Please design the axle for a measuring joint in an MRI needle positioner. It ties a swinging hub to two bearings and turns an encoder's disc. Datum 0 is the outer face of the first bearing; positions run inward.

- Bearings, bore 6, width 2.5: at 0 to 2.5 and 18 to 20.5. Inner rings are Ø6.9 outside.
- Hub, bore Ø6: between them.
- Beyond 0 there is a room of Ø8.8, 1.3 deep, then the encoder's body.
- Encoder shaft, Ø3: comes in from that side to 5.5. An M2 set screw in the hub presses on its flat at 4.7.
- From the other end, an M4 × 6 screw with a Ø7 head draws hub and inner rings together.
- In some joints a glass marker, Ø3 × 7, must lie on the axis, held by an O-ring 1 mm thick.

Each bearing may see 190 N in a knock. Nothing metallic. Quantity: 40 a year.

A round part that must run true in bearings is a turning job. Acetal cuts cleanly, slides into the rings and is safe in the scanner.

The shank is Ø5.99, a push fit. A flange Ø7.2 × 0.8 mm bears on the first inner ring and stays inside the room before the encoder. The shank ends at 20.4, 0.1 mm short of the second bearing's face, so the screw clamps the rings and hub and does not bottom on the axle.

The encoder's seat is reamed from the flange end and the marker's bore, Ø3.05, drilled from the other. A 0.6 mm web parts them, so both holes are finished with a flat-ended cutter: a common drill's point is 0.8 to 0.9 mm long here and would pierce it. The marker lies on it from 6.7 to 13.7, and the M4 screw's tip squeezes the O-ring by 0.2 mm. A Ø2.2 cross hole at 4.7 lets the set screw through.

At the M4 end, 190 N acting 1.25 mm from the hub bends a Ø6 tube with a Ø4 bore: 238 N mm / 17 mm³ = 14 MPa, which acetal bears easily.

CAD program (CadQuery, mm):

```python
"""Encoding axle."""

import math
import cadquery as cq

EYE_T = 5
GAP = 0.4
OUTER = EYE_T + GAP
BEARING_W = 2.5
AXLE_D, AXLE_FLANGE_D, AXLE_FLANGE_T = 5.99, 7.2, 0.8  # one axle is pushed through each hub and both its bearings
AXLE_THREAD = 4
AXLE_SCREW_L = 6
AXLE_SHORT = 0.1
BRAKE_ROOM_H = 4.7
MARKER_L = 7
MARKER_BORE = 3.05
MARKER_RING_D, MARKER_RING_SQUEEZE, AXLE_WEB = 1, 0.2, 0.6  # an O-ring under the axle's screw holds its marker against a web
M2_CLEAR, REAMER_SHORT = 2.2, 0.5
PITCH = {2: 0.4, 3: 0.5, 4: 0.7, 6: 1}  # ISO coarse threads
ENCODER_SHAFT_D = 3
SET_SCREW_Z, SET_SCREW_AT = 3.2, 65

HUB_END = EYE_T + GAP + BRAKE_ROOM_H  # from the hub's zero plane to the second bearing
AXLE_L = OUTER + HUB_END + 2 * BEARING_W - AXLE_SHORT
AXLE_TAPPED, AXLE_DRILLED = AXLE_SCREW_L + 1.2, AXLE_SCREW_L + 2.4
AXLE_CROSS_HOLE = cq.Plane(
    origin=(0, 0, OUTER + BEARING_W - SET_SCREW_Z),
    xDir=(0, 0, 1),
    normal=(math.cos(math.radians(SET_SCREW_AT)), -math.sin(math.radians(SET_SCREW_AT)), 0),
)
AXLE_MARKER_END = AXLE_L + AXLE_SHORT - AXLE_SCREW_L - MARKER_RING_D + MARKER_RING_SQUEEZE
AXLE_MARKER_SEAT = AXLE_MARKER_END - MARKER_L
SHAFT_SEAT_END = AXLE_MARKER_SEAT - AXLE_WEB

# z runs from the flange's bearing face toward the M4 screw
r, end = AXLE_D / 2, AXLE_L
shaft = (
    cq.Workplane("XZ")
    .polyline([
        (0, end),
        (r - 0.3, end),
        (r, end - 0.3),
        (r, 0),
        (AXLE_FLANGE_D / 2, 0),
        (AXLE_FLANGE_D / 2, -AXLE_FLANGE_T),
        (0, -AXLE_FLANGE_T),
    ])
    .close()
    .revolve(360, (0, 0, 0), (0, 1, 0))
)

# M4 thread and the marker's bore
shaft = (
    shaft
    .faces(">Z").workplane().hole(AXLE_THREAD, AXLE_TAPPED)
    .faces(">Z").workplane().hole(AXLE_THREAD - PITCH[AXLE_THREAD], AXLE_DRILLED)
    .faces(">Z").workplane().hole(MARKER_BORE, end - AXLE_MARKER_SEAT)
)

# encoder shaft's seat, with a lead-in
shaft = (
    shaft
    .faces("<Z").workplane().hole(ENCODER_SHAFT_D, AXLE_FLANGE_T + SHAFT_SEAT_END - REAMER_SHORT)
    .faces("<Z").workplane().hole(ENCODER_SHAFT_D - 0.2, AXLE_FLANGE_T + SHAFT_SEAT_END)
    .faces("<Z").edges(cq.selectors.RadiusNthSelector(0)).chamfer(0.3)
)

# set screw's cross hole, through one wall
result = shaft.cut(cq.Workplane(AXLE_CROSS_HOLE).circle(M2_CLEAR / 2).extrude(AXLE_D))
```
